- Job: the core of a clamp that holds the end of a coiled cable loop in a robot's base. The loop winds and unwinds by 120° each way; nothing may slip or chafe.
- Leads stand in two vertical ribbons, one on each side of the part. Diameters from the bottom, in mm:
  - first side: 10, 10, 7, 6, 5, 4, 4, 4
  - second side: 10, 10, 7, 7, 7, 5, 5, 4, 4
- A flat cover plate closes each side over the leads.
- It stands on a plate 5 or 6 mm thick, with two countersunk holes for M5, 15 mm apart along the leads.
- Height available above that plate: 105 mm.
- Dry, clean air; 300 a year.

Seventeen leads of five sizes must each be gripped without crushing the small ones. One common gap can't do that, so each lead gets its own groove, as wide as the lead and 0.5 mm shallower. The flat cover then squeezes every lead by the same 0.5 mm.

The part is sawn from 25 mm square aluminium bar, milled to 22 × 24 mm and grooved on both sides. With 2 mm webs the taller ribbon fills 75 mm. A 12 mm foot below takes the two M5 threads, 8 mm deep, and 10 mm remains above, which makes 97 mm of the 105 available. Where two 10 mm leads lie back to back, 3 mm of metal is left between their grooves.

M4 threads run right through at 6 and 92 mm height, clear of the grooves, and serve both covers. The piece is tumbled after machining, because a sharp groove edge would cut a lead that flexes beside it.

The model, in build123d:

```python
"""Clamp spine. Each groove is a little shallower than its lead, which the flat cover (the bar of BAR_SCREWS) squeezes."""

from itertools import accumulate
from math import radians, sin, tan
from typing import NamedTuple
from build123d import *

LEAD_IN = 0.5
PITCH = {3: 0.5, 4: 0.7, 5: 0.8, 6: 1, 8: 1.25, 10: 1.5, 12: 1.75, 16: 1.5, 20: 1.5, 25: 1.5, 32: 1.5}


class Holes(NamedTuple):
    """A pattern of like holes that go down from a plane."""

    plane: Plane
    points: list
    d: float
    depth: float
    kind: str = "drill"  # drill, ream, tap, or tap through
    bore: tuple = ()  # counterbore: diameter, depth
    sink: float = 0  # countersink diameter


class Round(NamedTuple):
    """A turned piece from z = start upward: each step is a diameter and the z at which it ends."""

    start: float
    outside: list
    inside: list = []


def level(z, up=1):
    return Plane((0, 0, z), (1, 0, 0), (0, 0, up))


def corners(x, y, centre=(0, 0)):
    return [(centre[0] + i * x, centre[1] + j * y) for i, j in ((1, 1), (-1, 1), (-1, -1), (1, -1))]


def tapped(plane, points, m, depth, through=False):
    return Holes(plane, points, m, depth, "tap through" if through else "tap")


SPINE_SIZE = (22, 24, 97)
SPINE_FOOT = 12
SPINE_WEB = 2
SQUEEZE = 0.5
RIBBONS = ({"J2": 10, "air": 10, "valves": 7, "purge": 6, "J3 encoder": 5, "purge valve": 4, "flow switch": 4, "earth": 4},  # the first side's leads (+x) and the second side's (-x), from below, with the diameters
           {"J1": 10, "J3": 10, "J4": 7, "J5": 7, "J6": 7, "J2 encoder": 5, "J1 encoder": 5, "elbow switches": 4, "pressure switch": 4})


def rounded(points):
    """A face through corners (x, y, radius)."""
    runs = []
    for before, corner, after in zip(points[-1:] + points[:-1], points, points[1:] + points[:1]):
        at, r = Vector(corner[:2]), corner[2] if len(corner) > 2 else 0
        u, v = ((Vector(p[:2]) - at).normalized() for p in (before, after))
        half = radians(u.get_angle(v)) / 2
        runs.append([at + u * (r / tan(half)), at + (u + v).normalized() * (r / sin(half) - r), at + v * (r / tan(half))] if r else [at])
    edges = []
    for run, following in zip(runs, runs[1:] + runs[:1]):
        if len(run) > 1:
            edges.append(Edge.make_three_point_arc(*run))
        if (run[-1] - following[0]).length > 1e-6:
            edges.append(Edge.make_line(run[-1], following[0]))
    return upward(Face(Wire(edges)))


def upward(face):
    return face if face.normal_at().Z > 0 else -face


def oblong(width, height, r, at=(0, 0)):
    return rounded([(*p, r) for p in corners(width / 2, height / 2, at)])


def prism(face, z0, z1, draft=0, plane=Plane.XY):
    """The face, drawn from z0 to z1 and leaning in by the draft."""
    if not draft:
        return plane.location * Solid.extrude(Pos(0, 0, z0) * face, (0, 0, z1 - z0))
    solid = Solid.extrude_taper(face, (0, 0, abs(z1 - z0)), draft)
    return plane.location * Pos(0, 0, z0) * (solid if z1 > z0 else solid.mirror(Plane.XY))


def profile(piece):
    """The half section (r, z) of a turned piece, anticlockwise, with a lead-in on each outer corner."""
    def side(steps):
        starts = [piece.start] + [z for _, z in steps]
        return [p for (d, z), z0 in zip(steps, starts) for p in ((d / 2, z0), (d / 2, z))]

    points = side(piece.outside) + side(piece.inside or [(0, piece.outside[-1][1])])[::-1]
    out = []
    for a, b, c in zip(points[-1:] + points[:-1], points, points[1:] + points[:1]):
        u, v = Vector(a) - Vector(b), Vector(c) - Vector(b)
        if b[0] and v.cross(u).Z > 0 and min(u.length, v.length) > 2.5 * LEAD_IN:
            out += [tuple(Vector(b) + w.normalized() * LEAD_IN)[:2] for w in (u, v)]
        else:
            out.append(b)
    return out


def half_section(points):
    points = profile(points) if isinstance(points, Round) else points
    return Face(Wire.make_polygon([(r, 0, z) for r, z in points]))


def drill(*patterns):
    """Cuts patterns of holes into the part that is being built."""
    tools = []
    for h in patterns:
        r = h.d / 2
        if h.bore:
            wall = [(h.bore[0] / 2, 0), (h.bore[0] / 2, -h.bore[1]), (r, -h.bore[1])]
        else:
            wall = [(h.sink / 2, 0), (r, r - h.sink / 2)] if h.sink else [(r, 0)]
        wall.append((r, -h.depth))
        if h.kind == "tap":
            wall += [(r - PITCH[h.d] / 2, -h.depth), (r - PITCH[h.d] / 2, -h.depth - 2 * PITCH[h.d])]
        tool = Solid.revolve(half_section([(0, 0), *wall, (0, wall[-1][1])]), 360, Axis.Z)
        tools += [h.plane.location * Pos(*p) * tool for p in h.points]
    add(tools, mode=Mode.SUBTRACT)


SPINE_SCREWS, BAR_SCREWS = [(0, 7.5), (0, -7.5)], [(0, SPINE_FOOT / 2), (0, SPINE_SIZE[2] - 5)]
SPINE_FACES = [Plane((way * SPINE_SIZE[0] / 2, 0, 0), (0, way, 0), (way, 0, 0)) for way in (1, -1)]
SPINE_HOLES = [tapped(SPINE_FACES[0], BAR_SCREWS, 4, SPINE_SIZE[0], True), tapped(level(0, -1), SPINE_SCREWS, 5, 8)]


def stacked(ribbon, gap):
    """Where each lead's middle lies when they are laid side by side with that gap."""
    ends = accumulate(d + gap for d in ribbon.values())
    return {lead: end - gap - d / 2 for (lead, d), end in zip(ribbon.items(), ends)}


def spine_grooves(ribbon):
    return [(SPINE_FOOT + height, ribbon[lead]) for lead, height in stacked(ribbon, SPINE_WEB).items()]


with BuildPart() as part:
    extrude(oblong(*SPINE_SIZE[:2], 0), SPINE_SIZE[2])
    add([prism(oblong(SPINE_SIZE[1], d, 0, (0, height)), SQUEEZE - d, 0, plane=face) for face, ribbon in zip(SPINE_FACES, RIBBONS) for height, d in spine_grooves(ribbon)], mode=Mode.SUBTRACT)
    drill(*SPINE_HOLES)

result = part.part
```
